A lift-off lid is held by two hook-and-loop pads, one inside each end wall of a robot's electronics box. The pads need something to sit on. Two of these pieces, one behind the other, make the seat at each wall.

Measured up from the deck, the pad's underside lies at 62 mm. The pad is 30 mm wide and reaches 8 mm in from the wall's inner face, and the pair should support all of it. At the front wall a sensor board stands directly below, with its top edge at 45.5 mm; stay clear of it.

The wall is 4 mm foam board. The load is the pull of the pad when the lid comes off, and the push when it goes on. Four to a robot, 100 a year, used indoors.

Two pieces have to fill 8 mm, so each is 4 mm thick, which is the thickness of the wall's own foam board. I cut them with a sharp knife along a steel rule from what the walls leave over; a laser would melt the board's polystyrene core and could set it alight. Foam on foam also takes the same solvent-free glue.

The piece is a plain rectangle, 30 mm wide like the pad. Its height is the free choice. The pad's pull acts up to 8 mm away from the wall and tries to peel the seat off, so a tall glued face helps. From 62 mm down to the sensor board there are 16.5 mm. I use 14 mm, which gives 30 x 14 = 420 mm² of glue and leaves 2.5 mm above the board.

All four are alike, and none has a right way up.

The model, in FreeCAD:

```python
"""Cleat. Y is up, with the top edge, 62 mm above the deck, at Y = 0; Z is the thickness, away from the wall."""

import FreeCAD as App
import Part
from FreeCAD import Vector

BOARD_T = 4
CLEAT = (30, 14)

cleat = Part.makeBox(CLEAT[0], CLEAT[1], BOARD_T, Vector(-CLEAT[0] / 2, -CLEAT[1], 0))

result = cleat
Part.show(result)
```
